- Closes the back of a crash sensor and takes the thrust of its springs. Datum: the housing's rear face; back is toward the robot.
- Housing: 68 mm bore, 94 mm outside. On a 40 mm radius, angles from the top: M5 threads at 90° and 270°; M5 mounting screws pass through at 60°, 120°, 240° and 300°.
- Six springs, 12 mm across, on a 25 mm radius, the first at 30° and then every 60°. Their ends bear 2 mm ahead of the datum. Together they push 790 to 1,090 N.
- The piston inside must be stopped 8 mm ahead of the datum.
- Wrist adapter behind: a 59.9 mm hub, standing 3 mm out of a flat 94 mm face, with screw heads flush in it that mustn't be touched. A 4 mm dowel at 180° on the 40 mm radius clocks it.
- The sensor is handled with its springs loaded before it is mounted.
- 400 a year.

The plate is a turned 6061-T6 disc with a spigot, black anodised. The spigot, 67.95 mm across and 8 mm long, centres it in the bore, and its front face is the piston's stop.

Six end-milled pockets, 12.6 mm wide and 6 mm deep, keep the springs upright and put their ends at the right level. From behind, a 60 mm recess takes the adapter's hub with 2 mm to spare over the screw heads. Between pockets and recess 3 mm of metal is left, so the pockets are milled flat: the point of a 12.6 mm drill is 3.8 mm high and would break through. The springs push 5 mm inside the recess's edge: 1,090 x 5 / 188 mm = 29 N mm a millimetre, or about 19 MPa.

Two countersunk M5 screws hold the plate before mounting, with about 395 N of spring force on each. Once the sensor is on the robot, the four long screws clamp the plate as well. The 6 mm flange is thick enough to sink the two heads.

The part in CadQuery (millimetres):

```python
"""Rear plate A. Z runs back toward the robot and X is up; the housing's rear face lies at z = 60."""

import math
import cadquery as cq


def polar(radius, angle):
    return radius * math.cos(math.radians(angle)), radius * math.sin(math.radians(angle))


def spaced(count, first=0):
    return [first + 360 / count * k for k in range(count)]


SLIP = 0.05  # play of a pilot or a slide, on the diameter
LEAD_IN = 0.8  # chamfer in the mouth of a fitted hole, on the diameter
PUSH = 5
CYLINDER_D = 68
HOUSING_END = 60
PISTON_END = 47
SPRING_R = 25
SPRING_END = 58
POCKET_D = 12.6
DOG_ANGLE = 270
PLATE_Z = PISTON_END + PUSH
HOUSING_A_D = 94
PLATE_A_END = 66
CLOCK_A = 360 - DOG_ANGLE  # turns the pockets to meet the springs: at 30 degrees from the top, then every 60
RIM_SCREW_R = 40
PLATE_A_SCREWS, MOUNT_A_DOWEL = [polar(RIM_SCREW_R, angle) for angle in (90, 270)], polar(RIM_SCREW_R, 180)
MOUNT_A_SCREWS = [polar(RIM_SCREW_R, angle) for angle in (60, 120, 240, 300)]
HUB_D, HUB_Z = 60, 63  # the adapter's hub, in the rear plate
PLATE_A_POCKETS = [polar(SPRING_R, angle) for angle in spaced(6, CLOCK_A)]

front = cq.Workplane("XY", origin=(0, 0, PLATE_Z))
rear = cq.Workplane("XY", origin=(0, 0, PLATE_A_END))

pilot = (
    front.circle((CYLINDER_D - SLIP) / 2)
    .extrude(HOUSING_END - PLATE_Z)
    .faces("<Z").edges().chamfer(0.6)
)
flange = (
    cq.Workplane("XY", origin=(0, 0, HOUSING_END))
    .circle(HOUSING_A_D / 2)
    .extrude(PLATE_A_END - HOUSING_END)
    .faces("<Z").edges().chamfer(0.3)
)
bore = front.circle(32 / 2).extrude(SPRING_END - PLATE_Z)
hub_seat = rear.circle(HUB_D / 2).extrude(HUB_Z - 2 - PLATE_A_END)

plate = (
    pilot.union(flange)
    .cut(bore)
    .cut(hub_seat)
    .faces(">Z").edges(cq.selectors.RadiusNthSelector(0)).chamfer(0.5)
)

# spring pockets
pockets = front.pushPoints(PLATE_A_POCKETS).circle(POCKET_D / 2).extrude(SPRING_END - PLATE_Z)
plate = (
    plate.cut(pockets)
    .faces("<Z").edges(cq.selectors.RadiusNthSelector(0)).chamfer(LEAD_IN / 2)
)

result = (
    plate.copyWorkplane(rear)
    # screw holes
    .pushPoints(PLATE_A_SCREWS)
    .cskHole(5.5, 11.2, 90, depth=PLATE_A_END - HOUSING_END)
    # mount screw holes
    .copyWorkplane(rear)
    .pushPoints(MOUNT_A_SCREWS)
    .hole(5.5, depth=PLATE_A_END - HOUSING_END)
    # dowel hole
    .copyWorkplane(rear)
    .pushPoints([MOUNT_A_DOWEL])
    .cskHole(4, 4 + LEAD_IN, 90, depth=PLATE_A_END - HOUSING_END)
)
```
